This is the driving pulley of a belt-driven weapon on a 1.5 kg robot. Three a year are needed, and weight matters.

Datum: the top face of the motor's rotating boss, z = 0, on the motor's axis.

- The boss is 24 mm across and stands 2.5 mm above the motor's bell, which is 42 mm across.
- A metal driver is screwed to the boss after the pulley is in place: a round foot, 18 mm across, from z = 0 to 2.2, then a hexagon, 22 mm over flats, from z = 2.2 to 5.2. Screw heads stand on it up to z = 6.9.
- The belt is HTD 5M, 8 mm wide, and runs from z = −0.5 to 7.5. The driven pulley has 33 teeth and must turn 1.375 times slower.
- Torque 0.33 N m; speed 7,150 rpm.
- A fixed plate above, at z = 10, has a 48 mm window round the motor.

The ratio asks for 33 / 1.375 = 24 teeth, a pitch radius of 19.1 mm. The belt pull is only 0.33 / 0.0191 = 17 N, so printed PA12 is strong enough, and at three a year the grooves and the hexagonal pocket need no cutters. It is printed with its axis upright.

Nylon creeps under a screw's load, so the pulley is keyed and held captive without being clamped. A 2.0 mm web lies between boss and hexagon, where the driver's foot leaves 2.2 mm. Above it, a hexagonal pocket of 22.2 mm over flats takes the torque. Below it, a 24.2 mm recess centres the pulley on the boss. From the pocket's corners to the bottom of the grooves there is still 3.5 mm.

The track is 8.4 mm wide for the 8 mm belt, between two 1 mm flanges, 41.4 mm across. The lower flange clears the bell by 0.8 mm.

The model, in build123d:

```python
"""Motor pulley. Here z = 0 is the underside of its lower flange, 1.7 mm below the top face of the motor's boss.

BELT_Z, TRACK_Z, PULLEY_TOP, MOTOR_PULLEY_Z and DRIVER_Z are heights above the robot's underside, where the boss's top face lies at 27.
"""

from math import pi
from build123d import *

UP = (Align.CENTER, Align.CENTER, Align.MIN)
DOWN = (Align.CENTER, Align.CENTER, Align.MAX)
LEAD_IN = 0.3
PLATE = 4
PULLEY_PLAY = 0.2
BELT_PITCH = 5
BELT_W = 8
BELT_Z = 26.5
BELT_LAND = 0.57
BELT_TOOTH_AT = 1.1
GROOVE_R = 1.7
RING_TEETH, MOTOR_TEETH = 33, 24
RING_PITCH_R, MOTOR_PITCH_R = (teeth * BELT_PITCH / 2 / pi for teeth in (RING_TEETH, MOTOR_TEETH))
TRACK_Z, TRACK_W, PULLEY_FLANGE = BELT_Z - 0.2, BELT_W + 0.4, 1
PULLEY_TOP = TRACK_Z + TRACK_W + PULLEY_FLANGE
MOTOR_FLANGE_R = 20.7
MOTOR_PULLEY_Z = TRACK_Z - PULLEY_FLANGE
BELL_BOSS_D = 24
MOTOR_H = 23
DRIVER_FLATS = 22
DRIVER_FOOT_D = 18
DRIVER_FOOT = 2.2
DRIVER_Z = PLATE + MOTOR_H


def pulley_sketch(teeth, pitch_r):
    with BuildSketch() as track:
        Circle(pitch_r - BELT_LAND)
        with PolarLocations(pitch_r - BELT_TOOTH_AT, teeth):
            Circle(GROOVE_R, mode=Mode.SUBTRACT)
        with PolarLocations(pitch_r, teeth):
            Rectangle(2 * BELT_TOOTH_AT, 2 * GROOVE_R, mode=Mode.SUBTRACT)
    return track.sketch


track, high, web = pulley_sketch(MOTOR_TEETH, MOTOR_PITCH_R), PULLEY_TOP - MOTOR_PULLEY_Z, DRIVER_Z - MOTOR_PULLEY_Z
with BuildPart() as pulley:
    Cylinder(MOTOR_FLANGE_R, PULLEY_FLANGE, align=UP)
    with BuildSketch(Plane.XY.offset(PULLEY_FLANGE)):
        add(track)
    extrude(amount=TRACK_W)
    with Locations((0, 0, high)):
        Cylinder(MOTOR_FLANGE_R, PULLEY_FLANGE, align=DOWN)
    Cylinder((BELL_BOSS_D + PULLEY_PLAY) / 2, web, align=UP, mode=Mode.SUBTRACT)
    chamfer(pulley.edges().group_by(Axis.Z)[0].sort_by(SortBy.RADIUS)[0], LEAD_IN)
    Hole(DRIVER_FOOT_D / 2 + PULLEY_PLAY)
    with BuildSketch(Plane.XY.offset(web + DRIVER_FOOT - PULLEY_PLAY)):
        RegularPolygon((DRIVER_FLATS + PULLEY_PLAY) / 2, 6, major_radius=False)
    extrude(amount=high, mode=Mode.SUBTRACT)

result = pulley.part
```
